The rotor core of a six-pole servo motor is a stack of these sheets on a shaft. They carry the magnets' flux and place the magnets.

- Shaft: 45.06 mm, plain. The sheets go on at 200 °C and must hold 120 N m by friction.
- Magnets: arcs of 50°, 45 mm inner and 49 mm outer radius, glued on with a line of about 0.08 mm. They need a stop on each side while the glue cures.
- The core is built as five equal packs. Each carries six magnets and is turned by 2° against the last, and all must be made with one kind of sheet and one straight stacking pin.
- The flux in the rotor is steady at constant load.
- Low inertia is welcome.

The yearly need is 30,000 sheets.

Steady flux makes hardly any eddy currents, so thin electrical steel would be wasted here. I stamp the sheet from 2 mm DC01.

The bore is 45 mm, 0.06 under the shaft. At 200 °C it grows by about 0.1 and slips on; cold, it grips far beyond 120 N m.

The rim is 89.84 mm across, which leaves the 0.08 glue line under the magnets. Six ribs, 1.5 mm high, fill the gaps between poles with 0.1 mm of play to each magnet.

Six 4 mm index holes give the stagger. From the first to the sixth they are 58° apart instead of 60°. If the next pack hangs on the pin by the next hole, its ribs end up 2° off those of the last pack, so one tool makes all five.

Six 12 mm holes on a 66 mm circle save inertia. They lie under the pole centres, where the flux divides and the iron behind is least loaded.

The model, in CadQuery:

```python
"""Rotor lamination."""

import math
import cadquery as cq

STATOR_BORE = 100
AIR_GAP, BANDAGE_T, MAGNET_T, GLUE_LINE = 0.6, 0.4, 4, 0.08
POLES = 6
MAGNET_ARC = 50
MAGNET_STAGGER = 2
BANDAGE_D = STATOR_BORE - 2 * AIR_GAP
MAGNET_D = BANDAGE_D - 2 * BANDAGE_T
ROTOR_D = MAGNET_D - 2 * (MAGNET_T + GLUE_LINE)
ROTOR_SHEET = 2  # the rotor's flux is steady, so thick sheet serves
ROTOR_HOLE, ROTOR_HOLE_CIRCLE = 12, 66
INDEX_HOLE = 4  # for the stacking pin, which staggers the five packs of sheets
POLE_RIB_H, POLE_RIB_PLAY = 1.5, 0.1  # ribs between the poles locate the magnets
CORE_SEAT_D = 45


def polar(diameter, angle):
    return diameter / 2 * math.cos(math.radians(angle)), diameter / 2 * math.sin(math.radians(angle))


POLE_PITCH = 360 / POLES
ROTOR_HOLES = [polar(ROTOR_HOLE_CIRCLE, POLE_PITCH * k) for k in range(POLES)]
INDEX_HOLES = [polar(ROTOR_HOLE_CIRCLE, POLE_PITCH * (k + 0.5) - (k - (POLES - 1) / 2) * MAGNET_STAGGER) for k in range(POLES)]
POLE_RIB_ARC = POLE_PITCH - MAGNET_ARC - 2 * math.degrees(2 * POLE_RIB_PLAY / ROTOR_D)
POLE_RIB = [polar(d, (POLE_PITCH + side * POLE_RIB_ARC) / 2) for d, side in ((ROTOR_D, -1), (ROTOR_D + 2 * POLE_RIB_H, -1), (ROTOR_D + 2 * POLE_RIB_H, 1), (ROTOR_D, 1))]

lamination = cq.Workplane("XY").circle(ROTOR_D / 2).extrude(ROTOR_SHEET)

rib = cq.Workplane("XY").polyline(POLE_RIB).close().extrude(ROTOR_SHEET)
for k in range(POLES):
    lamination = lamination.union(rib.rotate((0, 0, 0), (0, 0, 1), POLE_PITCH * k))

result = (
    lamination.faces(">Z")
    .workplane(origin=(0, 0, 0))
    .hole(CORE_SEAT_D)
    .pushPoints(ROTOR_HOLES)
    .hole(ROTOR_HOLE)
    .pushPoints(INDEX_HOLES)
    .hole(INDEX_HOLE)
)
```
